- Carries a magnetic encoder ring on a motor shaft, and holds the rear bearing's inner ring on it.
- Datum: that inner ring's rear face, z = 0, rear positive. The ring is 17 mm inside and about 19.8 mm outside.
- Shaft: 17.01 mm to z = 1.1, then an undercut to z = 2, then M16 x 0.5 to z = 3.8.
- Housing: a fixed 21.5 mm hole from z = 1.4 to 2.2, where its rear face lies.
- Encoder ring: 29 mm outside, 16 mm inside, 1 mm thick. Its rear face belongs at z = 4.9 and must run true, since a chip reads it across 0.4 mm.
- Fixed posts leave a radius of 15.7 mm free. Tools reach the piece only from the rear.
- 3,030 rpm, dry. It must come off for service.
- 1,500 a year.

The reading gap is only 0.4 mm, so the encoder ring's seat must not wobble. A thread alone centres poorly. The hub therefore has a 17.03 mm pilot bore on the ground journal, 0.02 mm larger than it, and pulls up square on the bearing. Clamping face, pilot and thread are turned in one chucking, from 6061 bar. The encoder ring's seat looks the other way, so it is turned afterwards, with the hub screwed up tight on an arbor that has the shaft's journal and thread, and a square shoulder in place of the inner ring's rear face.

A 19.5 mm sleeve reaches through the housing with 1 mm of room all round, and presses only on the inner ring. It is 2.7 mm long, which holds the flange 0.5 mm off the housing. The flange is 1.2 mm thick and puts the encoder ring's rear face at 4.9 mm.

A rim 0.7 mm high centres the bonded ring. At 30.6 mm outside it passes the posts by 0.4 mm. The flange hides the sleeve, so two notches 3 mm wide in the rim take a tubular peg key from the rear.

CAD program (OpenSCAD, mm):

```openscad
// Encoder hub.

$fn = 96;
eps = 0.01;

EDGE = 0.2;  // broken edges
LEAD = 0.3;  // lead-in chamfers
SLIP = 0.03;  // added to the nominal bores of the pilot and of the encoder ring's seat
REAR_BEARING = [17, 26, 5];
HUB_M = 16;
HUB_PILOT_L = 1.1;
TRACK_OD = 29;
ENCODER_SLEEVE_D = 19.5;
ENCODER_SLEEVE_L = 2.7;
ENCODER_FLANGE_T = 1.2;
ENCODER_RIM_D = 30.6;
ENCODER_RIM_H = 0.7;
// for a tubular peg key from the rear
KEY_NOTCH_R = 15;
KEY_NOTCH_W = 3;
KEY_NOTCH_ANGLES = [0, 180];
TRACK_Z = ENCODER_SLEEVE_L + ENCODER_FLANGE_T;
HUB_THREAD_Z = HUB_PILOT_L + LEAD;

// Corners as [diameter, z, chamfer]
ENCODER_HUB = [
    [ENCODER_SLEEVE_D, 0, EDGE],
    [ENCODER_SLEEVE_D, ENCODER_SLEEVE_L],
    [ENCODER_RIM_D, ENCODER_SLEEVE_L, EDGE],
    [ENCODER_RIM_D, TRACK_Z + ENCODER_RIM_H, EDGE],
    [TRACK_OD + SLIP, TRACK_Z + ENCODER_RIM_H, EDGE],
    [TRACK_OD + SLIP, TRACK_Z],
    [HUB_M, TRACK_Z],
    [HUB_M, HUB_THREAD_Z],
    [REAR_BEARING[0] + SLIP, HUB_THREAD_Z],
    [REAR_BEARING[0] + SLIP, 0, EDGE]
];

// The point at a distance from p towards q.
function towards(p, q, distance) = p + (q - p) / norm(q - p) * distance;

// An outline's corners as [radius, z], with the chamfers cut.
function corners(outline) =
    let (n = len(outline), plain = [for (row = outline) [row[0] / 2, row[1]]])
    [for (k = [0 : n - 1])
        each len(outline[k]) > 2
            ? [for (q = [plain[(k + n - 1) % n], plain[(k + 1) % n]])
                towards(plain[k], q, outline[k][2])]
            : [plain[k]]];

// A round-ended notch, open to the rim.
module key_notch() {
    translate([0, 0, ENCODER_SLEEVE_L - eps])
        linear_extrude(ENCODER_FLANGE_T + ENCODER_RIM_H + 2 * eps)
            hull()
                for (x = [KEY_NOTCH_R, KEY_NOTCH_R + KEY_NOTCH_W])
                    translate([x, 0]) circle(d = KEY_NOTCH_W);
}

module hub() {
    difference() {
        rotate_extrude() polygon(corners(ENCODER_HUB));
        for (a = KEY_NOTCH_ANGLES)
            rotate([0, 0, a]) key_notch();
    }
}

hub();
```
